An underwater inspection drone looks ahead through a glass dome; this piece closes the bow end of its dry hull and carries the dome, at 35 bar in sea water and 53 bar on proof. Measured ahead from the hull tube's end face: the tube is 127 mm outside, with a 121.4 mm mouth 12 mm deep, a 119 mm seal bore from 15.5 to 30 mm deep, and three radial M3 screws 6 mm in, one straight below the axis and one 30° above the level on each side. A frame ring of 127.1 mm bore covers the first 24 mm outside and takes two radial M4 screws at 12 mm, 38° to each side of straight below. The dome's flange is 90 mm across and 5 mm thick, 33 mm in inner radius, and is held by a ring with six M3 screws on a 99 mm circle. A camera bracket needs two M3 threads 78 mm apart at 24 mm, level with the axis and reached from inside; a bezel needs four on a 119 mm circle at 36 mm, at 45° to the level. 300 are needed a year.

Everything that seals here is round and must share one axis, so I turn the cap from 6061-T6 bar and hard anodise it. A 30 mm spigot enters the tube. Its two grooves, 2.35 mm deep to the tube's bore, squeeze 3 mm O-rings by 22%, and both lie beyond the screw holes.

The front is a 12 mm floor with a 60 mm window. That is smaller than the dome's 66 mm inside, so the glass is backed right across its flange. At proof the dome pushes with at most 5.3 × π × 45² = 34 kN. With the O-ring groove taken off, the glass bears on about 2,090 mm², which gives 16 MPa.

The seat is sunk 2 mm to centre the flange. Its groove is 1.9 mm deep for a 2.5 mm cord. The floor's back face lies at 24 mm and takes the camera bracket directly. Screw holes are drilled in a jig, and those from outside stay blind.

The model, in CadQuery:

```python
"""Bow cap. z runs ahead from the tube's end face, y is up and x points to port; angles run from x toward y."""

import math
import cadquery as cq

SIDES = (1, -1)  # port, starboard
PITCH = {3: 0.5, 4: 0.7}  # ISO coarse threads
HULL_R = 63.5
CAP_LENGTH = 36
CAP_FLOOR = 12
SEAL_R = 59.5
MOUTH_R = 60.7
RING_BORE_R = 51
RECESS_R = 55
SPIGOT, SPIGOT_STEP, SPIGOT_PLAY = 30, 12, 0.05
GROOVES, GROOVE_WIDTH, GROOVE_R = (16, 23), 4, 57.15  # O-rings 114 x 3, squeezed by 22%
JOINT_SCREW_AT, JOINT_ANGLES = 6, (30, 150, 270)
WINDOW_R = 30
DOME_FLANGE_R = 45
DOME_SEAT = 2
DOME_GROOVE_R, DOME_GROOVE_WIDTH, DOME_GROOVE_DEPTH = 38.75, 3.5, 1.9  # O-ring 75 x 2.5
RETAINER_SCREW_R = 49.5
BEZEL_SCREW_R = 59.5
SADDLE_T = 24
SADDLE_ANGLES = (232, 308)
BRACKET_SCREW_X = 39


def polar(radius, angle):
    return radius * math.cos(math.radians(angle)), radius * math.sin(math.radians(angle))


def tapped(body, plane, points, size, depth):
    """Cuts tapped holes into the body, against the plane's normal."""
    pitch = PITCH[size]
    return (
        body.copyWorkplane(cq.Workplane(plane))
        .pushPoints(points)
        .cboreHole(round(size - pitch, 1), size, depth, depth + 2 * pitch)
    )


def radial(radius, angle, z):
    """A plane that faces outward at a place on the hull."""
    return cq.Plane(origin=(*polar(radius, angle), z), xDir=(0, 0, 1), normal=(*polar(1, angle), 0))


def ring(inner, outer, z0, z1):
    return cq.Workplane("XY", origin=(0, 0, z0)).circle(outer).circle(inner).extrude(z1 - z0)


# From the tip to the shoulder, without the grooves; 0.1 of play in the tube, with a 20 degree lead-in.
mouth, seal = MOUTH_R - SPIGOT_PLAY, SEAL_R - SPIGOT_PLAY
CAP_SPIGOT = [(seal - 0.55, -SPIGOT), (seal, 1.5 - SPIGOT), (seal, -SPIGOT_STEP), (mouth, 0.5 - SPIGOT_STEP), (mouth, 0)]
CAP_OUTSIDE = [*CAP_SPIGOT, (HULL_R, 0), (HULL_R, CAP_LENGTH - 1), (HULL_R - 1, CAP_LENGTH)]
CAP_WINDOW = [
    (DOME_FLANGE_R + 0.6, CAP_LENGTH),
    (DOME_FLANGE_R + 0.2, CAP_LENGTH - 0.4),
    (DOME_FLANGE_R + 0.2, CAP_LENGTH - DOME_SEAT),
    (WINDOW_R, CAP_LENGTH - DOME_SEAT),
    (WINDOW_R, CAP_LENGTH - CAP_FLOOR),
]
CAP_POCKET = [
    (RING_BORE_R, CAP_LENGTH - CAP_FLOOR),
    (RING_BORE_R, RECESS_R - RING_BORE_R - SPIGOT_STEP),
    (RECESS_R, -SPIGOT_STEP),
    (RECESS_R, 0.5 - SPIGOT),
    (RECESS_R + 0.5, -SPIGOT),
]
RETAINER_ANGLES, BEZEL_ANGLES = range(0, 360, 60), range(45, 360, 90)

seat = CAP_LENGTH - DOME_SEAT
piece = (
    cq.Workplane("XZ")
    .polyline([*CAP_OUTSIDE, *CAP_WINDOW, *CAP_POCKET])
    .close()
    .revolve(360, (0, 0, 0), (0, 1, 0))
)
for at in GROOVES:
    piece = piece.cut(ring(GROOVE_R, HULL_R, -at - GROOVE_WIDTH, -at))
piece = piece.cut(
    ring(DOME_GROOVE_R - DOME_GROOVE_WIDTH / 2, DOME_GROOVE_R + DOME_GROOVE_WIDTH / 2, seat - DOME_GROOVE_DEPTH, seat)
)

# The screws of the saddle and of the tube
for a in SADDLE_ANGLES:
    piece = tapped(piece, radial(HULL_R, a, SADDLE_T / 2), [(0, 0)], 4, 7)
for a in JOINT_ANGLES:
    piece = tapped(piece, radial(MOUTH_R, a, -JOINT_SCREW_AT), [(0, 0)], 3, 6.2)

# The bracket's screws, from inside
floor = cq.Plane(origin=(0, 0, CAP_LENGTH - CAP_FLOOR), xDir=(1, 0, 0), normal=(0, 0, -1))
piece = tapped(piece, floor, [(s * BRACKET_SCREW_X, 0) for s in SIDES], 3, 4.5)

# The screws of the retainer and the bezel
face = cq.Plane(origin=(0, 0, CAP_LENGTH), xDir=(1, 0, 0), normal=(0, 0, 1))
piece = tapped(piece, face, [polar(RETAINER_SCREW_R, a) for a in RETAINER_ANGLES], 3, 6.5)
piece = tapped(piece, face, [polar(BEZEL_SCREW_R, a) for a in BEZEL_ANGLES], 3, 6.5)

result = piece
```
